The outermost rib of a drone's wing keeps the 0.5 mm ABS skins in shape and passes about 15 N of lift from them to the spar in a 4 g pull-up. Its section has a chord of 370 mm and stands 25.8 mm above and 19.0 mm below the chord line; from the leading edge, a 16 mm carbon spar lies 113 mm aft and 2 mm up, and a 1.5 mm rear spar stands 250 mm aft with a slot 6.3 mm high and 2.3 mm wide, centred 1.75 mm up. Stringers 1 mm thick and about 4 mm deep run under the upper skin at 48, 94, 130, 172 and 222 mm and under the lower at 74, 148 and 229 mm, a formed strip 0.5 mm thick lines the nose from 6 mm below the chord line to 7 mm above it, the spar must slide as the skins shrink in the cold, and 240 ribs are needed a year.

With 15 N to carry, stiffness of the outline matters more than strength. I cut the rib from 1.5 mm ABS sheet by laser. The same plastic as the skins shrinks with them, so the glue line isn't sheared in the cold.

The edge lies a skin and a glue line under the outer surface. The rib starts behind the nose strip and ends at the rear spar, where a tongue 6 mm high enters the slot and sets its height. Eight notches take the stringers, each about 0.4 mm deeper than its stringer.

The spar's hole is 16.2 mm, so the tube can slide. Windows take out the middle. They leave a rim of at least 5 mm, a 10 mm post at the spar, two 6 mm posts behind it, and solid pads round the hole and each notch.

CAD program (CadQuery, mm):

```python
"""Wing rib D. X runs aft from the aircraft's nose, so the leading edge lies at X = 742.26, and Y runs up from the chord line; the functions call these two y and z. The sheet's middle lies at Z = 0."""

import math
import cadquery as cq

WING_WALL = 0.5
BOND = 0.12
EDGE = 0.9
WEB_T = 1.5
RIB_T = 1.5
STRINGER_T, STRINGER_START = 1, 18
LOWER_STRINGER, UPPER_STRINGER = ("Stringer", 936, 6.5, 3), ("Upper stringer", 936, 9, 3)
WING_SHARES = {1: (0.13, 0.255, 0.35, 0.465, 0.6), -1: (0.2, 0.4, 0.62)}
STRIP_WALL = 0.5
WING_LAP = (-6, 7)
TRAIL = 1255
PANEL, WING_HINGE = 1000, 0.75
WING_ROOT, WING_TIP = (690, TRAIL, 52, 32), (757, 1072, 18, 15)
WING_RIBS = (200, 375, 575, 780)
WING_WEB = 26.5
MAIN_SPAR = (16, 15)
SPAR_AT = (855, 2)


def steps(a, b, count):
    return [a + (b - a) * (k / count) for k in range(count + 1)]


def blend(a, b, share):
    return [p + (q - p) * share for p, q in zip(a, b)]


def solve(error, low, high):
    """Where a rising function passes zero."""
    for _ in range(30):
        low, high = ((low + high) / 2, high) if error((low + high) / 2) < 0 else (low, (low + high) / 2)
    return low


def foil(lead, trail, up, low, a):
    """A point (y, z) of a wing section with NACA four-digit thickness; a runs from -1 at the upper trailing edge over 0 at the nose to 1."""
    t = a * a
    h = 2.969 * abs(a) - 1.26 * t - 3.516 * t ** 2 + 2.843 * t ** 3 - 1.036 * t ** 4
    return lead + (trail - lead) * t, up * h + EDGE * t if a < 0 else -low * h - EDGE * t


def wing_at(u, a):
    return foil(*blend(WING_ROOT, WING_TIP, u / PANEL), a)


def inward(s, a):
    """The inward normal within the section at s, and how fast the surface moves that way along s."""
    (u0, v0), (u1, v1), (u2, v2), (u3, v3) = wing_at(s, a - 0.001), wing_at(s, a + 0.001), wing_at(s - 0.1, a), wing_at(s + 0.1, a)
    run = math.hypot(u1 - u0, v1 - v0)
    nu, nv = (v0 - v1) / run, (u1 - u0) / run
    return nu, nv, ((u3 - u2) * nu + (v3 - v2) * nv) / 0.2


def inset(s, a, depth, thick=0):
    """The point that lies depth under the surface; a square-cut plate of that thickness stays under it on both faces."""
    (u, v), (nu, nv, slope) = wing_at(s, a), inward(s, a)
    d = depth * math.hypot(1, slope) + thick / 2 * abs(slope)
    return u + nu * d, v + nv * d


def profile(s, depth, end, thick, count=40):
    """The points of a wing section as far back as that share of the chord."""
    points = [inset(s, a, depth, thick) for a in steps(-math.sqrt(end), math.sqrt(end), count)]
    rear = wing_at(s, math.sqrt(end))[0]
    points[0], points[-1] = (rear, points[0][1]), (rear, points[-1][1])
    return points


def share_at(s, y):
    return (y - wing_at(s, 0)[0]) / (wing_at(s, 1)[0] - wing_at(s, 0)[0])


def height(s, y, side):
    """z of the upper (1) or lower (-1) surface of a wing."""
    return wing_at(s, -side * math.sqrt(share_at(s, y)))[1]


def hinge_plane(span, share):
    """X runs along the hinge line, which lies half way between the skins."""
    root, tip = (cq.Vector(u, *blend(wing_at(u, -math.sqrt(share)), wing_at(u, math.sqrt(share)), 0.5)) for u in (0, span))
    return cq.Plane(root, tip - root, (tip - root).cross(cq.Vector(0, 1, 0)))


WING_AXIS = hinge_plane(PANEL, WING_HINGE)


def behind_strip(s, wall, lap, thick):
    """The y at which a rib begins that stands behind a nose strip."""
    def spot(u, a):
        return inset(u, a, wall + BOND + STRIP_WALL + 0.2)
    return max(spot(u, solve(lambda a: z - spot(u, a)[1], -0.4, 0.4))[0] for z in lap for u in (s - thick / 2, s + thick / 2)) + 0.2


def notches_at(s, thick, stringers):
    """Where stringers cross the rib at s: y, z, lean, depth and width."""
    found = []
    for (_, length, inner, outer), line in stringers:
        at, way = (s - line.origin.x) / line.xDir.x, cq.Vector(1, 0, 0).cross(line.zDir)
        p = line.origin + line.xDir * at
        found.append((p.y, p.z, math.degrees(math.atan2(way.z, way.y)), inner + (outer - inner) * at / length + 0.4, (STRINGER_T + thick * abs(line.zDir.x)) / way.Length + 0.4))
    return found


def stringer_line(share, side, ends):
    """X runs along the glue line under a wing's upper (1) or lower (-1) skin, and Y inward."""
    a, middle = -side * math.sqrt(share), sum(ends) / 2
    root, tip = (cq.Vector(u, *inset(u, a, WING_WALL + BOND)) for u in ends)
    nu, nv, slope = inward(middle, a)
    normal = cq.Vector(-slope, nu, nv).normalized()
    hollow = max(WING_WALL + BOND - (p.z - height(p.x, p.y, side)) * normal.z for p in steps(root, tip, 8))
    return cq.Plane(root + normal * max(hollow, 0), tip - root, (tip - root).cross(normal))


WING_LINES = [(size, stringer_line(share, side, (STRINGER_START, STRINGER_START + size[1])))
              for side, size in ((1, UPPER_STRINGER), (-1, LOWER_STRINGER)) for share in WING_SHARES[side]]
WEB_TAB = 6


def web_at(axis, web, u):
    """Where the rib at u meets a rear spar: the y and z at which the rib ends."""
    s = (u + (web + WEB_T / 2) * axis.yDir.x) / axis.xDir.x
    p = axis.toWorldCoords((s, -web - WEB_T / 2, 0))
    return p.y - RIB_T / 2 * abs(axis.xDir.y) - 0.02, p.z


u = WING_RIBS[3]

end, tab_z = web_at(WING_AXIS, WING_WEB, u)
front = behind_strip(u, WING_WALL, WING_LAP, RIB_T)
hole = MAIN_SPAR[0] + 0.2
struts = [(SPAR_AT[0], 10), *[(y, 6) for y in steps(SPAR_AT[0], end, 3)[1:-1]]]
notches = notches_at(u, RIB_T, WING_LINES)

# The windows that the rib's rim, struts (y, width) and pads (y, z, diameter) leave
rim = 5
top, foot = ([inset(u, side * math.sqrt(share_at(u, y)), WING_WALL + BOND + rim) for y in steps(front + 12, end - 7, 16)] for side in (-1, 1))
windows = (
    cq.Workplane("XY")
    .spline(foot)
    .lineTo(*top[-1])
    .spline(top[::-1])
    .close()
    .extrude(RIB_T / 2, both=True)
)
for y, width in struts:
    high, low = height(u, y, 1), height(u, y, -1)
    windows = windows.cut(cq.Workplane("XY").center(y, (high + low) / 2).rect(width, high - low + width).extrude(RIB_T, both=True))
pads = [(*SPAR_AT, hole + 10), *[(y, z, 2 * depth + 8) for y, z, _, depth, _ in notches]]
for y, z, d in pads:
    windows = windows.cut(cq.Workplane("XY").center(y, z).circle(d / 2).extrude(RIB_T, both=True))

# The sheet, with its windows and the hole for the main spar
points = profile(u, WING_WALL + BOND, share_at(u, end), RIB_T)
rib = (
    cq.Workplane("XY")
    .spline(points, parameters=[float(k) for k in range(len(points))])
    .close()
    .extrude(RIB_T / 2, both=True)
)
for window in windows.solids().vals():
    if window.Volume() > 90 * RIB_T:
        rib = rib.cut(cq.Workplane(obj=window))
rib = rib.cut(cq.Workplane("XY").center(*SPAR_AT).circle(hole / 2).extrude(RIB_T, both=True))

# Notches for the stringers
for y, z, lean, depth, width in notches:
    rib = rib.cut(
        cq.Workplane("XY")
        .transformed(offset=(y, z, 0), rotate=(0, 0, lean))
        .rect(2 * depth, width)
        .extrude(RIB_T, both=True)
    )

# Square front edge, and the tongue that enters the rear spar
rib = rib.cut(cq.Workplane("XY").center(front - 100, 0).rect(200, 200).extrude(RIB_T, both=True))
result = rib.union(cq.Workplane("XY").center(end, tab_z).rect(2 * WEB_T, WEB_TAB).extrude(RIB_T / 2, both=True))
```
